Each side of a small humanoid's torso needs a wall that carries the arm and closes the frame: 1,000 a year.

Datum: upright hip axis, at the face of the hip servo's horn; y rearward, z up. The wall's outer face is 45.5 mm from the robot's middle.
- Arm: a 19 mm horn bears on the outer face at (0, 67), with an 8.8 mm spigot and four 2 mm screws on a 14 mm circle. Stall torque 0.85 N m.
- Frame screws, M2: (-18, 8.5), (16, 48), (15, 80), (26, 80).
- Tongues 6 x 1.5 mm of the cross plates: (-18, 41.25), (-6, 86.75).
- Back plate: 1 mm, inner face at y 33; its side edge, flush with the wall's outer face, has an open notch 6.3 mm high and 1.65 mm deep at z 22.
- Hip bearing: a 24 mm ring on the axis reaches the outer face, up to z 8.3; flats beside it bear on the inner face.
- Front cover: inside at y -38.5 from z 37.1 to 67.5; from upright it leans back 16 degrees below that and 51 degrees above. Its M2 screw enters from outside at (-31.3, 33).
- Battery's round end: centred on y -20.75, z 42 to 73; it needs backing.

Nothing here asks for a fold, so the wall stays a flat 1.5 mm plate of 5052-H32. A flat plate with plain holes can be turned over, and one cut shape serves both sides.

The horn gets a 9 mm hole, which centres on its spigot, and four 2.2 mm holes. At stall each screw carries 850 / (4 x 7) = 30 N.

Slots take the cross plates' tongues, and a tongue on the rear edge enters the back plate, so the box finds its shape before any screw is driven. The frame screws pass 2.6 mm holes. The front cover's screw gets a clinch nut, since 1.5 mm of sheet holds fewer than four turns of M2 thread.

At the foot a notch 13 mm wide lets the hip ring through, while the metal on both sides of it bears on the bearing's flats.

Four windows save mass. Between the two front ones I leave a bar 6.5 mm wide, centred behind the battery's round end.

The part in FreeCAD (millimetres):

```python
"""Side plate. Flat, the same on both sides; its x and y are the torso's y and z."""

import math
import FreeCAD as App
import Part
from FreeCAD import Vector

T = 1.5  # this wall and the cross plates
THIN = 1.0  # front cover and back plate
FOLD = 2 * T  # from a fold's outer face back to where the flat ends
CLEAR_2 = 2.2
WIDE_2 = 2.6  # where a fold's scatter lies between a screw and its thread
NUT_HOLE = 3.8
SERVO_H = 36
BOTTOM = -SERVO_H / 2
DECK = SERVO_H / 2 - 0.8
SPAN = 22.5  # from the face of the hip servo's horn up to the middle of that servo
EYE_BORE = 9  # the hole for the horn's spigot
HORN_CIRCLE = 14
SHOULDER_Z = 67
TOP, BACK, PELVIS = 87.5, 33, 1
SHELF = SPAN - BOTTOM
TAB_HOLE = 4.5
TONGUE, TONGUE_PLAY = 6, 0.3  # the frame's plates find each other by tongues and slots before they are screwed
SHELF_TONGUE_Y, TOP_TONGUE_Y, SIDE_TONGUE_Z = -18, -6, 22
TOP_FRONT = -14
TOP_SCREWS_Y = (15, 26)
SHELF_SCREW_Y = 16
PELVIS_SCREW_Y = -18
SIDE_OUTLINE = [(BACK - 0.2, TOP - 0.5, 2), (TOP_FRONT + 0.5, TOP - 0.5, 2), (-37.3, 67, 2), (-37.3, 37, 2), (-27, PELVIS, 2), (BACK - 0.2, PELVIS, 2)]
SIDE_WINDOWS = [[(-24, 16, 3), (11, 16, 3), (17, 7, 3), (27, 7, 3), (27, 43, 3), (-7, 43, 3), (-12, 36.5, 3), (-25.5, 36.5, 3)],
                [(-5, 48.5, 2), (8, 48.5, 2), (13, 53, 3), (27, 53, 3), (27, 75, 3), (13, 75, 3), (13, 60, 4), (7, 54.5, 4), (-5, 54.5, 2)],
                [(-32.5, 46.5, 2), (-24, 46.5, 2), (-24, 72, 1.5), (-32.5, 65, 2)],
                [(-17.5, 46.5, 2), (-10, 46.5, 2), (-12.5, 60, 8), (-12.5, 80, 1.5), (-17.5, 76, 2)]]  # the bar between the last two backs the pack's round end
CHEST_SIDE_SCREW = (-31.3, 33)
YAW_LUG_H = 3
YAW_NOTCH = (13, SPAN - DECK + YAW_LUG_H + 0.5)  # in the side plate: wide, and the height of its top


def outline(corners):
    """A face through corners (x, y) or (x, y, radius)."""
    at, turns = [Vector(c[0], c[1], 0) for c in corners], []
    for k, corner in enumerate(corners):
        here, before, after = at[k], at[k - 1], at[(k + 1) % len(at)]
        radius = corner[2] if len(corner) > 2 else 0
        if not radius:
            turns.append((here,))
            continue
        back = (before - here).normalize()
        on = (after - here).normalize()
        half = back.getAngle(on) / 2
        middle = (back + on).normalize()
        turns.append((here + back * (radius / math.tan(half)),
                      here + middle * (radius * (1 / math.sin(half) - 1)),
                      here + on * (radius / math.tan(half))))
    edges = []
    for last, turn in zip([turns[-1], *turns], turns):
        edges.append(Part.LineSegment(last[-1], turn[0]).toShape())
        if len(turn) > 1:
            edges.append(Part.Arc(*turn).toShape())
    return Part.Face(Part.Wire(edges))


def panel(corners, windows=(), holes=(), t=T):
    """One flat of a sheet piece: its outline less windows (lists of corners) and holes (x, y, diameter)."""
    up = Vector(0, 0, t)
    cuts = [outline(window).extrude(up) for window in windows]
    cuts += [Part.makeCylinder(d / 2, t, Vector(x, y, 0)) for x, y, d in holes]
    return outline(corners).extrude(up).cut(cuts)


def oblong(x, y, wide, high, radius=0):
    return [(x + i * wide / 2, y + j * high / 2, radius) for i, j in ((-1, -1), (1, -1), (1, 1), (-1, 1))]


def tongue(edge, tip, middle):
    """The corners of a tongue on an edge x = edge that runs toward +y."""
    first, last = middle - TONGUE / 2, middle + TONGUE / 2
    return [(edge, first), (tip, first, 0.8), (tip, last, 0.8), (edge, last)]


def tongue_slot(x, y):
    return oblong(x, y, TONGUE + TONGUE_PLAY, T + TONGUE_PLAY)


def horn_screws():
    return [(HORN_CIRCLE / 2 * math.cos(math.radians(a)), HORN_CIRCLE / 2 * math.sin(math.radians(a))) for a in range(0, 360, 90)]


def horn_holes(x=0, y=0):
    return [(x, y, EYE_BORE), *[(x + u, y + v, CLEAR_2) for u, v in horn_screws()]]


TOP_SCREW_Z, SHELF_SCREW_Z, PELVIS_SCREW_Z = TOP - FOLD - TAB_HOLE, SHELF + FOLD + TAB_HOLE, PELVIS + FOLD + TAB_HOLE
SIDE_SCREWS = {"pelvis": [(PELVIS_SCREW_Y, PELVIS_SCREW_Z)], "shelf": [(SHELF_SCREW_Y, SHELF_SCREW_Z)], "top": [(y, TOP_SCREW_Z) for y in TOP_SCREWS_Y]}

holes = [*horn_holes(0, SHOULDER_Z), *[(y, z, WIDE_2) for spots in SIDE_SCREWS.values() for y, z in spots], (*CHEST_SIDE_SCREW, NUT_HOLE)]
slots = [tongue_slot(SHELF_TONGUE_Y, SHELF + T / 2), tongue_slot(TOP_TONGUE_Y, TOP - T / 2), oblong(0, 0, YAW_NOTCH[0], 2 * YAW_NOTCH[1], 1.5)]
side = panel([*SIDE_OUTLINE, *tongue(SIDE_OUTLINE[0][0], BACK + THIN, SIDE_TONGUE_Z)], [*SIDE_WINDOWS, *slots], holes)

result = side
Part.show(result)
```
